To find the zero position of a robot's tool flange, a fitter pushes a straight 4 mm key into notches on the fixed and turning sides. They lie too far apart, with a reducer between them. This piece brings the fixed mark to the turning one. Datum: the upper face of the reducer's fixing flange, z toward the tool.

- Reducer: fixing flange 74 mm across, with eight M3 screws on a 64 mm circle, the first at 22.5°. Their heads are 5.5 mm. Its fixed body, 54 mm across, rises to z = 11.
- Tool flange: 50 mm across, starting at z = 12, with a notch 4 mm wide and 3 mm high at 180°, which goes in 2 mm from the rim and ends half-round. It turns.
- Wrist body: 80 mm across, below the fixing flange, with a 4 mm notch in its rim at 180°.
- 300 a year.

The ring must sit true round the reducer and hold its angle, so I clamp it under the reducer's own screws. It is turned from C45, which keeps its thin sleeve stiff and its notches sharp, and the notches are milled.

A 3 mm rim, 80 mm across, has eight 3.4 mm holes. It reaches 3 mm past the fixing flange, so a notch in its edge can be lined up with the wrist body's by a 4 mm pin before the screws are tightened.

A sleeve rises from the rim. Its 54.04 mm bore centres it on the reducer body, and its 57 mm outside leaves 0.75 mm beside the screw heads.

At the top a lip closes in to 51 mm, 0.5 mm clear of the turning flange. A 4 mm slot cuts it from z = 12 to 15, level with the flange's notch, so one straight key enters both, if it is less than 3 mm high and has a half-round nose. A standard 4 × 4 mm key is 1 mm too high: take one with round ends and grind it down to 2.5 mm.

The part in CadQuery (millimetres):

```python
"""Zero ring. Lies under the J6 case screws, clocked by a 4 mm pin in its rim's notch and the wrist body's. At J6's zero one straight key passes through its lip into the tool flange."""

import cadquery as cq

LEAD = 0.5
FIT = 0.04
CLEAR = 3.4  # M3
MARK_W, MARK_L = 4, 10  # a pair of notches across each joint takes a 4 mm key at the joint's zero
MARK_DEPTH = 3

# J6's hollow strain wave unit
WAVE_FLANGE_T = 7
WAVE_PCD = 64
WAVE_COUNT = 8
WAVE_BODY = 54
WAVE_OUT = 19

NOSE_R = 40
ZERO_RING_T, ZERO_SLEEVE, ZERO_LIP = 3, 57, 51  # the ring that brings the wrist body's J6 notch down beside the tool flange's
TOOL_D = 50

ZERO_RING_L = WAVE_OUT - WAVE_FLANGE_T + MARK_DEPTH
LIP_Z = ZERO_RING_L - MARK_DEPTH - LEAD
SLEEVE_R, LIP_R, BORE_R = ZERO_SLEEVE / 2, ZERO_LIP / 2, (WAVE_BODY + FIT) / 2

# The (radius, z) half section. Edges that stand out are chamfered.
outside = [
    (NOSE_R - LEAD, 0),
    (NOSE_R, LEAD),
    (NOSE_R, ZERO_RING_T - LEAD),
    (NOSE_R - LEAD, ZERO_RING_T),
    (SLEEVE_R, ZERO_RING_T),
    (SLEEVE_R, ZERO_RING_L - LEAD),
    (SLEEVE_R - LEAD, ZERO_RING_L),
]
inside = [
    (BORE_R + LEAD, 0),
    (BORE_R, LEAD),
    (BORE_R, LIP_Z),
    (LIP_R + LEAD, LIP_Z),
    (LIP_R, LIP_Z + LEAD),
    (LIP_R, ZERO_RING_L - LEAD),
    (LIP_R + LEAD, ZERO_RING_L),
]
sleeve = (
    cq.Workplane("XZ")
    .polyline(outside + inside[::-1])
    .close()
    .revolve(360, (0, 0, 0), (0, 1, 0))
)

screw_holes = (
    cq.Workplane("XY")
    .polarArray(WAVE_PCD / 2, 22.5, 360, WAVE_COUNT)
    .circle(CLEAR / 2)
    .extrude(ZERO_RING_T)
)

# The room of zero notches.
rim_mark = (
    cq.Workplane("XY")
    .center(-(NOSE_R - 1 + MARK_L / 2), 0)
    .slot2D(MARK_L + MARK_W, MARK_W)
    .extrude(ZERO_RING_T + 1)
)
lip_mark = (
    cq.Workplane("XY", origin=(0, 0, ZERO_RING_L))
    .center(-(TOOL_D / 2 - 1 + MARK_L / 2), 0)
    .slot2D(MARK_L + MARK_W, MARK_W)
    .extrude(-MARK_DEPTH)
)

result = sleeve.cut(screw_holes).cut(rim_mark).cut(lip_mark)
```
